The camera head stands on this part, and the room inside it is open to the robot's hull. A gas explosion of 10 bar in there must neither burst it nor get out. Each joint therefore needs 25 mm of plain, close-fitting path, gap 0.15 mm at most, besides its seal.

Datum: the top face of the hull's turret, z up.

- Turret: 184 mm across, with a 120 mm bore that opens into the hull. The bore's wall is 36 mm deep at its shortest. Four M8 threads on a 160 mm circle at 45°.
- Head: its fixed spindle seats at z = 102 with an 88 mm flange and a 40 mm spigot, 32 mm long, that carries its own O-ring. Four M6 screws on a 70 mm circle from 0° reach 11 mm in.
- Leads of 6 and 4 mm pass up the middle.

The head weighs about 20 kg. Outdoors, IP66. Build rate: 60 a year.

Everything here is round and concentric, so I turn it from 6061 bar in two chuckings and drill it from above.

The lower spigot is 119.95 mm across and 35 mm long. An O-ring groove near its top leaves 28.6 mm of path below it, more than the 25 asked. A 14 mm flange takes the four M8 screws. The blast lifts with π/4 × 120² × 1 = 11.3 kN, or 2.8 kN a screw.

Above the flange the body is a tube, 116 mm outside and 104 inside. Its 6 mm wall sees 1 × 52 / 6 = 9 MPa; the head's weight hardly counts. The hollow leaves room for the leads and saves mass.

The top stays solid for 32 mm, because the 40 mm bore has to give the spindle its whole flame path. The M6 threads are 13 mm deep and end blind, with over 16 mm of metal beneath them.

CAD program (FreeCAD, mm):

```python
"""Pedestal."""

import math
import FreeCAD as App
import Part
from FreeCAD import Vector


def ring(circle, count, start=0):
    """Points spaced evenly on a circle of that diameter."""
    return [polar(circle / 2, start + k * 360 / count) for k in range(count)]


def polar(radius, angle):
    return (radius * math.cos(math.radians(angle)), radius * math.sin(math.radians(angle)))


PITCH = {3: 0.5, 4: 0.7, 5: 0.8, 6: 1, 8: 1.25, 10: 1.5, 12: 1.75, 16: 1.5, 18: 1, 20: 1.5, 22: 1.5, 25: 1.5, 50: 1.5, 56: 1.5}
CLEAR = {3: 3.4, 4: 4.5, 5: 5.5, 6: 6.6, 8: 9, 10: 11}
EDGE = 0.5  # lead-in on turned edges where no other is given; the pedestal has 1
TAP_SPARE = 2.5
FLAME_GAP = 0.05
LONG_SPIGOT = 32  # leaves the whole flame path beside an O-ring
CORD_DEPTH = 1.55
CORD_GROOVE = 2.8
HULL_Z = 410
TURRET_D = 180  # the flange; the turret under it is cast 4 wider
TURRET_BORE = 120
TURRET_TOP = 178
COVER_SPIGOT = 35
TURRET_BOLTS = ring(160, 4, 45)
HEAD_Z = 690
SPINDLE_BOLTS = ring(70, 4)


def steps(start, *runs):
    """Corners (diameter, z) of a stepped line: each run is a diameter and the z at which it ends."""
    starts = [start, *(end for _, end in runs)]
    return [corner for (d, end), z in zip(runs, starts) for corner in ((d, z), (d, end))]


def profile(outside, inside=None, edge=EDGE):
    """The closed half section of a turned piece, with a lead-in on its square outer edges."""
    inside = inside or [(0, outside[0][1]), (0, outside[-1][1])]
    corners, out = [Vector(d / 2, 0, z) for d, z in outside + inside[::-1]], []
    for before, at, after in zip(corners[-1:] + corners, corners, corners[1:] + corners[:1]):
        a, b = at - before, after - at
        if at.x and min(a.Length, b.Length) > 2.2 * edge and b.cross(a).y > 0.95 * a.Length * b.Length:
            out += [at - a * (edge / a.Length), at + b * (edge / b.Length)]
        else:
            out.append(at)
    return out


def turn(corners):
    face = Part.Face(Part.makePolygon(corners + corners[:1]))
    return face.revolve(Vector(0, 0, 0), Vector(0, 0, 1), 360)


def drill(body, places, d, start, end):
    return body.cut([Part.makeCylinder(d / 2, abs(end - start), Vector(x, y, min(start, end))) for x, y in places])


def tap(body, places, d, mouth, end, spare=TAP_SPARE):
    """Blind tapped holes, drilled so many pitches deeper than the thread."""
    body = drill(body, places, d, mouth, end)
    return drill(body, places, d - PITCH[d], mouth, end + math.copysign(spare * PITCH[d], end - mouth))


def groove(body, floor, start, width, deep=4):
    outer = Part.makeCylinder(floor / 2 + deep, width, Vector(0, 0, start))
    inner = Part.makeCylinder(floor / 2, width, Vector(0, 0, start))
    return body.cut(outer.cut(inner))


def cord_groove(bore, middle):
    return (bore - 2 * CORD_DEPTH, middle - CORD_GROOVE / 2, CORD_GROOVE)


PEDESTAL_H = HEAD_Z - HULL_Z - TURRET_TOP
PEDESTAL = profile(steps(-COVER_SPIGOT, (TURRET_BORE - FLAME_GAP, 0), (TURRET_D, 14), (116, PEDESTAL_H)), steps(-COVER_SPIGOT, (104, PEDESTAL_H - LONG_SPIGOT), (40, PEDESTAL_H)), 1)
PEDESTAL_GROOVE = cord_groove(TURRET_BORE, -4)

pedestal = turn(PEDESTAL)
pedestal = groove(pedestal, *PEDESTAL_GROOVE)
pedestal = drill(pedestal, TURRET_BOLTS, CLEAR[8], 0, 14)
pedestal = tap(pedestal, SPINDLE_BOLTS, 6, PEDESTAL_H, PEDESTAL_H - 13)

result = pedestal
Part.show(result)
```
